This piece carries a wafer lifter's bracket on the front of a lift carriage. Datum: the carriage's front face (front is −x) and a level 6.5 mm below the carriage.

- Carriage: face from 6.5 to 56.5 mm high; M4 threads at y ±14.5, heights 11 and 52 mm; groove 6 mm high, 3.2 mm deep, centred at 32 mm.
- Bracket: upper face at 36.5 mm; M6 threads at x −61.5, y ±13 and x −33.5, y ±15.3; screwed from above, heads sunk.
- A fixed vertical rod, 6.35 mm, at x −5.5 runs through the whole travel. The shelf must pass it and come off forwards.
- Travel is 21 mm down and 2 mm up, ended by this piece on a stop 21 mm below the datum (x −10 to −1, 26 mm wide) and on a plate 63.5 mm above it, which reaches to x −11.5.
- Load: 180 N down at x −47.5.
- At most 80 mm forward, 60 mm wide; 300 a year.

The two stops fix the upright's height at 61.5 mm; the bracket fixes the arm's underside. The result is a T on its side, milled from one block of 6061-T6 in four set-ups, tumbled and anodised.

The arm is 9.5 mm thick and 50.8 mm wide. At its root the lever is 37 mm, so 180 N gives 6 × 6,660 / (50.8 × 9.5²) = 9 MPa. The thickness is there for the M6 heads: they sink 6.2 mm and leave 3.3 mm.

A slot 8 mm wide and 9.2 mm deep, open to the back, lets the rod through with 0.5 mm in front and 0.8 mm at each side. It leaves a 1.3 mm web in the 10.5 mm upright.

A tongue, 5.94 mm high, carries the weight in the groove. The screws only hold against tipping: 180 × 47.5 / 45.5 = 188 N on the upper pair. A 3.4 mm sight hole opens into the slot.

The model, in CadQuery:

```python
"""Shelf."""

import cadquery as cq

CLEAR = {3: 3.4, 4: 4.5, 5: 5.5, 6: 6.6}
SINK = {3: (6, 3.3), 4: (8, 4.5), 5: (9.5, 5.2), 6: (11.5, 6.2)}
MOUTH = 0.3  # chamfer at the mouths of the M6 counterbores
EDGE = 0.3  # broken edges
CARRIAGE_H = 50
CARRIAGE_Z = 48.5
GROOVE_Z = 25.5
GROOVE_W = 6
SHELF_SCREW_Y = 14.5
SHELF_SCREW_END = 4.5
SHELF_SCREWS = [(s * SHELF_SCREW_Y, z) for z in (SHELF_SCREW_END, CARRIAGE_H - SHELF_SCREW_END) for s in (-1, 1)]
UPRIGHT_T, UPRIGHT_H, SHELF_W, SHELF_Z = 10.5, 61.5, 50.8, 42
ARM_L, ARM_T, ARM_TOP, ARM_R, ARM_FILLET = 61.5, 9.5, 46, 2.5, 1.5
ARM_TIP = -UPRIGHT_T - ARM_L
TONGUE_W, TONGUE_OUT, TONGUE_Z = GROOVE_W - 0.06, 3, CARRIAGE_Z + GROOVE_Z - SHELF_Z
LOAD_HOLES = [(ARM_TIP + x, s * y) for x, y in ((10.5, 13), (38.5, 15.3)) for s in (-1, 1)]  # M6 into the load
UPRIGHT_HOLES = [(y, z + CARRIAGE_Z - SHELF_Z) for y, z in SHELF_SCREWS]
SIGHT_D, SIGHT_Z = 3.4, 14  # sight hole into the rod's slot
ROD_SLOT_W, ROD_SLOT_DEEP = 8, 9.2  # open to the back, so that the shelf comes off past the rod

tee = [
    (0, 0),
    (0, UPRIGHT_H),
    (-UPRIGHT_T, UPRIGHT_H),
    (-UPRIGHT_T, ARM_TOP),
    (ARM_TIP, ARM_TOP),
    (ARM_TIP, ARM_TOP - ARM_T),
    (-UPRIGHT_T, ARM_TOP - ARM_T),
    (-UPRIGHT_T, 0),
]
tongue = (
    cq.Workplane("XY")
    .box(TONGUE_OUT, SHELF_W, TONGUE_W, centered=(False, True, True))
    .edges("|Y and >X")
    .chamfer(EDGE)
    .translate((0, 0, TONGUE_Z))
)
rod_slot = (
    cq.Workplane("XY")
    .rect(2 * ROD_SLOT_DEEP, ROD_SLOT_W)
    .extrude(UPRIGHT_H)
    .edges("|Z")
    .fillet(ARM_FILLET)
)

shelf = (
    cq.Workplane("XZ")
    .polyline(tee)
    .close()
    .extrude(SHELF_W / 2, both=True)
    .edges(
        cq.selectors.BoxSelector(
            (-UPRIGHT_T - 1, -1, ARM_TOP - ARM_T - 1),
            (-UPRIGHT_T + 1, 1, ARM_TOP + 1),
        )
    )
    .fillet(ARM_FILLET)
    .union(tongue)
    .edges("|Z and <X")
    .fillet(ARM_R)
)
shelf = (
    shelf.copyWorkplane(cq.Workplane("XY", origin=(0, 0, ARM_TOP)))
    .pushPoints(LOAD_HOLES)
    .cboreHole(CLEAR[6], *SINK[6])
    .edges("%CIRCLE")
    .filter(lambda e: abs(e.Center().z - ARM_TOP) < 0.01 and e.radius() > ARM_R + 0.01)
    .chamfer(MOUTH)
)
shelf = (
    shelf.copyWorkplane(cq.Workplane("ZY", origin=(-UPRIGHT_T, 0, 0)))
    .pushPoints([(z, y) for y, z in UPRIGHT_HOLES])
    .cboreHole(CLEAR[4], *SINK[4], depth=UPRIGHT_T)
    .cut(rod_slot)
)
shelf = (
    shelf.copyWorkplane(cq.Workplane("YZ"))
    .pushPoints([(0, SIGHT_Z)])
    .hole(SIGHT_D)
)

result = shelf
```
